- Job: clamp the outer ring of a motor's rear bearing in its housing, so that the shaft can't move forward.
- Datum: the bearing's front face, on the shaft's axis.
- Bearing 6202: outer ring 35 mm outside; the inner ring turns and is 21.4 mm outside.
- The housing's face lies 0.25 mm behind the datum. It has two M3 threads at 21.2 mm either side of the axis; the screws have 5.6 mm heads.
- Room: 26 mm radius, but 25 mm from 4 mm forward on; 10 mm forward with the screw heads.
- Load: 60 N forward, from a pull on the shaft less the bearings' preload, besides the screws' own clamping, about 1 kN each.
- Dry inside the motor, near 100 °C.
- 12,000 a year.

A flat plate over two screws does this, so it is blanked from 3 mm S500MC sheet and zinc plated.

The plate rests on the ring and is drawn toward the housing across the 0.25 mm gap, so all the clamping goes through the bearing. A screw at 1 kN acts 4.3 mm outside the ring's flat face, which ends at a corner of at least 0.6 mm. This bends the plate all the way across, and it is weakest beside the 30 mm hole, where two strips 5 mm wide are left: 4,300 / 15 = 287 MPa. The 60 N pull adds about 9 MPa, which makes 296 MPa. DC01 yields somewhere between 140 and 280 MPa, so a plate of it would bend for good as its screws are tightened. S500MC yields at no less than 500 MPa, 1.7 times the stress, so the plate is made of that.

The 30 mm hole leaves a 1.9 mm wide bearing face on the outer ring and stays well clear of the inner one. The outline is a lozenge, 40 mm across the ring, with 4.3 mm ears round the screws; it reaches 25.5 mm from the axis. Only 2.6 mm of ear surrounds each 3.4 mm screw hole, less than the sheet's thickness, so these holes are drilled.

The part in CadQuery (millimetres):

```python
"""Bearing retainer."""

import math
import cadquery as cq

RING_RELIEF_D = 30
RETAINER_AT = 21.2
RETAINER_HOLE = 3.4
RETAINER_T = 3  # S500MC sheet: DC01 would yield as the screws are tightened
RETAINER_D = 40
RETAINER_EAR_R = 4.3
RETAINER_SCREWS = [(RETAINER_AT, 0), (-RETAINER_AT, 0)]


def retainer_outline():
    """A lozenge whose rounded corners go round the bearing and the two screws."""
    big, small = RETAINER_D / 2, RETAINER_EAR_R
    sin = (big - small) / RETAINER_AT
    cos = math.sqrt(1 - sin * sin)
    # Ends of the straight flanks, tangent to both arcs
    big_x, big_y = big * sin, big * cos
    ear_x, ear_y = RETAINER_AT + small * sin, small * cos
    tip = RETAINER_AT + small
    return (
        cq.Workplane("XY")
        .moveTo(ear_x, ear_y)
        .lineTo(big_x, big_y)
        .threePointArc((0, big), (-big_x, big_y))
        .lineTo(-ear_x, ear_y)
        .threePointArc((-tip, 0), (-ear_x, -ear_y))
        .lineTo(-big_x, -big_y)
        .threePointArc((0, -big), (big_x, -big_y))
        .lineTo(ear_x, -ear_y)
        .threePointArc((tip, 0), (ear_x, ear_y))
        .close()
    )


retainer = (
    retainer_outline()
    .extrude(RETAINER_T)
    .faces(">Z")
    .workplane(origin=(0, 0, 0))
    .hole(RING_RELIEF_D)
    .pushPoints(RETAINER_SCREWS)
    .hole(RETAINER_HOLE)
)

result = retainer
```
